When a rescue buoy lands stern first, its 1.45 kg battery pack slides along its tray towards its own power plug with up to 284 N, and this part must hold it back. The pack is 68 mm wide and its underside lies 1 mm above the tray's floor; two M3 threads in the floor sit 5.5 mm behind the pack's end face, 22.5 mm each side of the centre line, a fuse holder begins 11 mm behind that face, the floor is flat for 64 mm between the tray's bends, and the plug starts 34.7 mm above it. The place is dry, and 2,000 pieces are needed each year.

A plain block does this job, so I saw it from 10 mm square 6061 bar, drill two holes in a jig and tumble off the burrs. No bend or mould is needed.

At 10 mm deep it leaves 0.5 mm to the pack and 0.5 mm to the fuse holder, so the pack can barely gather speed before it touches. At 10 mm high it overlaps the pack's end by 9 mm and stays well under the plug. Its 60 mm length spreads the push over nearly the whole width of the pack and clears the tray's bends by 2 mm at each end.

The two 3.4 mm holes pass M3 screws straight down. Each screw takes 142 N, or about 28 MPa in shear over its 5 mm² section.

CAD program (FreeCAD, mm):

```python
"""Pack stop. It keeps the pack off its plug when the buoy lands stern first."""

import FreeCAD as App
import Part
from FreeCAD import Vector

UNIT_SPAN = 45
STOP = (60, 10, 10)
STOP_BOLTS = [side * UNIT_SPAN / 2 for side in (-1, 1)]
STOP_HOLE_D = 3.4

stop = Part.makeBox(*STOP, Vector(-STOP[0] / 2, -STOP[1] / 2, 0))
holes = [Part.makeCylinder(STOP_HOLE_D / 2, STOP[2] + 2, Vector(x, 0, -1)) for x in STOP_BOLTS]
stop = stop.cut(holes)

result = stop
Part.show(result)
```
